This is the lid of an ROV's main electronics housing, and every cable enters through it. One a year, 100 m of sea water.

Datum: the tube's upper end, on its axis; 0 degrees is astern. The tube is 200 mm outside with a 180 mm seal bore 26 mm deep, and six M4 threads on a 190 mm circle from 0 degrees.

It takes six M16 x 1.5 connectors (22 mm flanges) and twelve M12 x 1.5 fittings (17 mm flanges), all with face seals and 8 mm studs. The supply comes from astern, four thruster cables from their corners.

From its underside hang a rack plate, whose 110 x 15 mm top lies along the 0 degree line and must stay clear of the ports, on three M4 screws at -44, 0 and 44 mm along the 0 degree line, and four M4 spacers on a 148 mm circle from 45 degrees. The rack brings 38 W to be shed. It must come off by hand after months under water.

At 100 m the sea presses on the cap with 1 MPa x π x 90² = 25 kN. Aluminium 6061-T6 carries that, passes the rack's heat to the water and takes threads. I turn it and hard anodise it.

The plate is 16 mm thick. As a disc supported at 90 mm radius it sees 1.24 x 90² / 16² = 39 MPa; where ports take half the section, perhaps 80, of 240. Eighteen ports in one ring would leave only about 4 mm between flanges, so twelve lie at 66 mm radius, 30 degrees apart, and six at 37 mm. Flanges stay at least 8 mm apart for fingers.

A 24 mm skirt holds two 4 mm O-rings in 3 mm deep grooves, squeezed by a quarter. The M4 threads underneath are blind and leave nearly 4 mm of metal, so they can't leak. The six cap screws are sunk 5 mm. Three M5 threads between them take jacking screws that push on the tube's end when the rings stick.

The part in build123d (millimetres):

```python
"""Top cap."""

from math import cos, radians, sin
from build123d import *

MAIN_R = 100
MAIN_BORE_R = 90
MAIN_BOLT_R = 95
CAP_T = 16
CAP_PLUG = 24
CAP_RECESS_R = 82
BIG_GROOVE_DEEP = 3
CAP_OUT = [(MAIN_BORE_R - 1, -CAP_PLUG), (MAIN_BORE_R - 0.05, -CAP_PLUG + 1), (MAIN_BORE_R - 0.05, 0), (MAIN_R, 0),
           (MAIN_R, CAP_T - 0.5), (MAIN_R - 0.5, CAP_T)]
CAP_IN = [(CAP_RECESS_R, -CAP_PLUG), (CAP_RECESS_R, 0), (0, 0)]
CAP_GROOVES = [(MAIN_BORE_R - BIG_GROOVE_DEEP, z, 5.2) for z in (-20.8, -13)]
POWER_RING_R = 66
DATA_RING_R = 37
PORTS = {"supply": 0, "stern starboard": 30, "depth": 60, "vacuum": 90, "starboard lamp": 120, "bow starboard": 150,
         "compass": 180, "bow port": 210, "tilt": 240, "port lamp": 270, "inertial": 300, "stern port": 330}
DATA_PORTS = {"port duct": 40, "starboard duct": 90, "camera": 204, "sonar": 248, "log": 292, "tether": 336}
BRANCHES = ("bow port", "bow starboard", "stern port", "stern starboard")      # each feeds the two thrusters of one corner
BIG_PORTS = ("supply", "sonar", *BRANCHES)
RACK_SCREW_X = (-44, 0, 44)
SPACER_R = 74
SPACER_STUD = 8
COARSE = {3: 0.5, 4: 0.7, 5: 0.8, 6: 1, 8: 1.25, 10: 1.5}
CLEARANCE = {3: 3.4, 4: 4.5, 5: 5.5, 6: 6.6, 8: 9, 10: 11}
X = Vector(1, 0, 0)
Z = Vector(0, 0, 1)


def pose(at, z=Z, x=None):
    return Location(Plane(Vector(at), x_dir=x, z_dir=z))


def radial(angle):
    return Vector(cos(radians(angle)), sin(radians(angle)), 0)


def circle(r, count, start=0, z=0):
    return [radial(start + 360 * k / count) * r + Z * z for k in range(count)]


def hole(at, along, d, depth, **more):
    return {"at": tuple(Vector(at)), "along": tuple(along), "d": d, "depth": depth, **more}


def clear(at, along, m, wall, sunk=False):
    return hole(at, along, CLEARANCE[m], wall, through=True, **({"countersink": round(2.24 * m, 1)} if sunk else {}))


def tapped(at, along, m, engaged):
    """A blind thread for a screw that goes so far in."""
    pitch = COARSE[m]
    return hole(at, along, m - pitch, engaged + 4.5 * pitch, tap=m, tap_depth=engaged + 2 * pitch, pitch=pitch)


def tapped_through(at, along, m, wall, pitch=None):
    pitch = pitch or COARSE[m]
    return hole(at, along, m - pitch, wall, tap=m, tap_depth=wall, pitch=pitch, through=True)


def spot_face(at, along, d, depth):
    return hole(at, along, d, depth, angle=180)


CAP_BOLTS = [clear(p, -Z, 4, CAP_T - 5) for p in circle(MAIN_BOLT_R, 6, 0, CAP_T - 5)]
JACK_HOLES = [tapped_through(p, -Z, 5, CAP_T) for p in circle(MAIN_BOLT_R, 3, 30, CAP_T)]      # three M5 x 40 screws bear on the tube's end here and jack the cap out
CAP_HOLES = [spot_face(p, -Z, 8, 5) for p in circle(MAIN_BOLT_R, 6, 0, CAP_T)] + CAP_BOLTS + JACK_HOLES
PORT_AT = {name: radial(angle) * r for ports, r in ((PORTS, POWER_RING_R), (DATA_PORTS, DATA_RING_R)) for name, angle in ports.items()}
PORT_HOLES = {name: tapped_through(p + Z * CAP_T, -Z, 16 if name in BIG_PORTS else 12, CAP_T, 1.5) for name, p in PORT_AT.items()}
SPACER_AT = circle(SPACER_R, 4, 45)
TOP_CAP_HOLES = CAP_HOLES + list(PORT_HOLES.values()) + [tapped(p, Z, 4, SPACER_STUD) for p in SPACER_AT + [X * x for x in RACK_SCREW_X]]


def outline(points):
    """A face from its corners; a third number makes the side that ends there an arc of that radius, positive if it turns left."""
    with BuildSketch() as sketch:
        with BuildLine():
            for a, b in zip(points, points[1:] + points[:1]):
                if len(b) > 2:
                    RadiusArc(a[:2], b[:2], -b[2])
                else:
                    Line(a[:2], b)
        make_face()
    face = sketch.sketch.face()
    return face if face.normal_at().Z > 0 else -face


def half_section(outside, inside=None):
    """Half the section of a round piece about z, from its outer and inner profile."""
    inside = list(inside or [(0, outside[0][1]), (0, outside[-1][1])])
    if inside[0][1] > outside[0][1]:
        inside.insert(0, (0, outside[0][1]))
    if inside[-1][1] < outside[-1][1]:
        inside.append((0, outside[-1][1]))
    return Plane.XZ * outline(list(outside) + inside[::-1])


def groove(root, z, width):
    """Cuts a ring groove in the part that is being built."""
    revolve(half_section([(root + 5, z), (root + 5, z + width)], [(root, z), (root, z + width)]), Axis.Z, mode=Mode.SUBTRACT)


def drill(holes):
    """Cuts these holes in the part that is being built; threads are drawn at their major diameter."""
    tools = []
    for h in holes:
        r, mouth, deep = h["d"] / 2, h.get("tap", h["d"]) / 2, h["depth"]
        if h.get("through"):
            sink = h.get("countersink", 0) / 2
            side = ([(sink + 1, -1), (r, sink - r)] if sink else [(mouth, -0.01 if h["along"][2] else -1)]) + [(mouth, deep + (0.01 if h["along"][2] else 1))]
        elif "tap" in h:
            side = [(mouth, -1), (mouth, h["tap_depth"]), (r, h["tap_depth"]), (r, deep)]
        else:
            side = [(r, -1), (r, deep)]
        point = 0.6 * r if {"tap", "ream"} & set(h) and not h.get("through") else 0
        section = Plane.XZ * outline([(0, side[0][1]), *side, (0, side[-1][1] + point)])
        tools.append(pose(h["at"], h["along"]) * Solid.revolve(section, 360, Axis.Z))
    if tools:
        add(tools, mode=Mode.SUBTRACT)


outside = CAP_OUT
inside = CAP_IN
grooves = CAP_GROOVES
holes = TOP_CAP_HOLES
recesses = ()

with BuildPart() as part:
    revolve(half_section(outside, inside), Axis.Z)
    for g in grooves:
        groove(*g)
    for root, z, width in recesses:
        revolve(half_section([(root, z), (root, z + width)]), Axis.Z, mode=Mode.SUBTRACT)
    drill(holes)

result = part.part
```
